On top of a sonar's pan and tilt unit, this horizontal housing holds the tilt drive in oil at sea pressure. Taking the outer face of the drive's cap as zero, the cap's 100 mm flange is 8 mm thick with six M3 screws on an 89 mm circle, its 66.1 mm spigot reaches to 36 mm, and the drive behind is 64 mm across to 68 mm, then 48 mm across to 96 mm, with a chip and wires behind that. An aluminium column, 78 mm outside and 66.2 mm inside, meets the housing squarely from below with its axis at 65.5 mm; leads and oil must pass between the two, and a stop block swings round the housing at 43 mm radius between 58 and 73 mm. The far end carries an M12 × 1.5 oil compensator, 22 mm across for its first 16 mm and then 38, an M12 × 1.5 cable gland 21 mm across, a bleed screw, a zinc and a cable clip. Stall torque is 35 N m; build 20 a year.

Oil balances the sea, so the wall is set by welding and machining and not by depth. The tube is turned from 6061-T6 bar with one end closed. At 78 mm outside it matches the column and stays 4 mm inside the sweeping stop.

It is welded to the column all round. Welding pulls a bore out of true, so the flange face and the cap's seat are left with 0.4 mm of stock and cut afterwards, square to the column's flange. The seat is 66.2 mm in diameter down to 38 mm; behind it the bore is 65.4 mm, which leaves a 6.3 mm wall.

The passage into the column is a 19 mm hole at 88 mm. There the drive has narrowed to 48 mm, so leads have room beside it, and the hole still falls inside the column's bore.

The end wall is 12 mm thick for the M12 threads. The compensator sits on the axis, and the smaller fittings stand 26 mm out, low enough to clear its wide barrel. Hard anodising follows the last cut, with the zinc's M4 thread plugged so that it stays bare: the coating insulates, and the zinc protects the housing only through its screw.

The model, in CadQuery:

```python
"""Cross tube."""

import math
import cadquery as cq

FLANGE_R = 50
FLANGE_T = 8
FLANGE_PCD = 89
TUBE_R = 39
TUBE_BORE = 33.1
CROSS_L = 134
CROSS_WAY = 88
BEARING_W = 7
BEARING_GAP = 12
BEARING_END = FLANGE_T + 2 * BEARING_W + BEARING_GAP
END_PORTS = 26
SEAT_END = BEARING_END + 4
WELD_STOCK = 0.4
FLANGE_EDGE = 3
PEDESTAL_CLIP_AT = 45
PITCH = {4: 0.7}


def sind(angle):
    return math.sin(math.radians(angle))


def cosd(angle):
    return math.cos(math.radians(angle))


def tapped(part, places, m, depth):
    """A blind thread, drilled two pitches deeper."""
    end = part.faces(">Z").workplane(origin=(0, 0, CROSS_L))
    part = end.pushPoints(places).hole(m, depth)
    end = part.faces(">Z").workplane(origin=(0, 0, CROSS_L))
    return end.pushPoints(places).hole(round(m - PITCH[m] + 0.01, 1), depth + 2 * PITCH[m])


PEDESTAL_ANODE = (-END_PORTS, 0)


def turned_cross_tube():
    bore = TUBE_BORE - WELD_STOCK
    return (
        cq.Workplane("XZ")
        .moveTo(TUBE_BORE, FLANGE_T + 0.8)
        .lineTo(TUBE_BORE + 0.8, FLANGE_T)
        .lineTo(FLANGE_R - 0.5, FLANGE_T)
        .lineTo(FLANGE_R, FLANGE_T + 0.5)
        .lineTo(FLANGE_R, 2 * FLANGE_T - FLANGE_EDGE)
        .tangentArcPoint((FLANGE_R - FLANGE_EDGE, 2 * FLANGE_T), relative=False)
        .lineTo(TUBE_R, 2 * FLANGE_T)
        .lineTo(TUBE_R, CROSS_L - 2)
        .lineTo(TUBE_R - 2, CROSS_L)
        .lineTo(6, CROSS_L)  # M12 x 1.5, for the compensator
        .lineTo(6, CROSS_L - 12)
        .lineTo(bore, CROSS_L - 12)
        .lineTo(bore, SEAT_END)
        .lineTo(TUBE_BORE, SEAT_END)
        .close()
        .revolve(360, (0, 0, 0), (0, 1, 0))
    )


PEDESTAL_GLAND, BLEED_SCREW = (END_PORTS, 0), (0, -END_PORTS)
PEDESTAL_CLIP = (END_PORTS * cosd(PEDESTAL_CLIP_AT), END_PORTS * sind(PEDESTAL_CLIP_AT))


def make_cross_tube():
    """The tube's axis is z, from the outer face of the drive's cap; y points down, to the column.
    Its flange and seat are cut after welding, square to the column's flange."""
    tube = (
        turned_cross_tube()
        .faces("<Z").workplane(origin=(0, 0, FLANGE_T))
        .polarArray(FLANGE_PCD / 2, 30, 360, 6).hole(3, FLANGE_T)  # M3
        .copyWorkplane(cq.Workplane("XZ", origin=(0, TUBE_R, CROSS_WAY)))
        .circle(19 / 2).cutBlind(9)  # leads, oil and air pass to and from the column
        .faces(">Z").workplane(origin=(0, 0, CROSS_L))
        .pushPoints([PEDESTAL_GLAND]).hole(12, 12)  # M12 x 1.5
        .faces(">Z").workplane(origin=(0, 0, CROSS_L))
        .pushPoints([BLEED_SCREW]).hole(5, 12)  # M5
    )
    return tapped(tube, [PEDESTAL_ANODE, PEDESTAL_CLIP], 4, 7.5)


result = make_cross_tube()
```
